Removable half of the rim that grips a punch press die. Heights are from the die's seat; y points from the die's axis toward the operator.
- Die: 47.625 mm across, 30.2 mm high. It must be gripped firmly, and also when shims raise it by 2 mm.
- Fixed half: ends in a flat face at y = 0. Its top is a land at 27 mm, 72 mm across, then a cone down to 110 mm across at height 17. Sheets slide over both halves.
- The step under this part is flat, at height 0.
- The fixed half has M6 threads along y, 14 mm deep, at x ±33 mm, height 10.5.
- Only 20 mm is free above the die, so the part leaves along y, pulled by an M12 handle.
- Neighbours allow 124 mm across.
- Shock, oil and slivers; 300 a year.

Firm grip means that the screws must squeeze the die and nothing else. The segment therefore ends 1.5 mm short of the fixed half on both sides, and its bore matches the die at 47.625 mm.

That gap also suits the making. A full ring is turned from 42CrMo4, drilled from both sides and slit with a 3 mm saw, which gives two segments with the right gaps. They are then nitrided and honed as a pair.

The outside continues the fixed half: 110 mm, then the cone to a 72 mm land at 27 mm. A 4 mm blend joins land and cone.

Two M6 x 35 screws sit in 11 mm counterbores with their heads 23 mm from the centre plane. They reach 12 mm into the fixed half, two diameters. Tightened to 10 N m, each pulls with about 8 kN.

An M12 hole between them, 8.5 mm up, takes the handle.

The part in CadQuery (millimetres):

```python
"""Clamp segment. Here z = 0 lies 38 mm below the die's seat."""

import cadquery as cq

DIE_D = 47.625
BODY_D, LAND_D, CONE_Z, TOP_Z, SEAT_Z = 110, 72, 55, 65, 38
CLAMP_GAP, CLAMP_X, CLAMP_Z = 1.5, 33, 48.5  # the right screw mirrors the left
CLAMP_HOLE = 6.6
CLAMP_BORE_D = 11
CLAMP_HEAD_Y = 23
HANDLE_D, HANDLE_Z, HANDLE_SINK_D = 12, 46.5, 14  # M12 for the handle that draws the segment out between the turrets
LAND_R = 4  # blend between the segment's land and cone
LEAD = 1


def facing_back(y):
    """A workplane whose normal points along +y, toward the operator; its points are (z, x)."""
    return cq.Workplane("ZX", origin=(0, y, 0))


segment = (
    cq.Workplane("XZ")
    .polyline([(DIE_D / 2, SEAT_Z), (BODY_D / 2, SEAT_Z), (BODY_D / 2, CONE_Z), (LAND_D / 2, TOP_Z), (DIE_D / 2, TOP_Z)])
    .close()
    .revolve(360, (0, 0, 0), (0, 1, 0))
)
segment = segment.faces(">Z").edges(cq.selectors.RadiusNthSelector(0)).chamfer(LEAD)
segment = segment.faces(">Z").edges(cq.selectors.RadiusNthSelector(-1)).fillet(LAND_R)
segment = segment.cut(facing_back(CLAMP_GAP).rect(3 * BODY_D, 3 * BODY_D).extrude(-BODY_D))
segment = (
    segment.copyWorkplane(facing_back(BODY_D / 2))
    .pushPoints([(CLAMP_Z, CLAMP_X), (CLAMP_Z, -CLAMP_X)])
    .cboreHole(CLAMP_HOLE, CLAMP_BORE_D, BODY_D / 2 - CLAMP_HEAD_Y)
)
segment = (
    segment.copyWorkplane(facing_back(BODY_D / 2))
    .pushPoints([(HANDLE_Z, 0)])
    .cskHole(HANDLE_D, HANDLE_SINK_D, 90)
)

result = segment
```
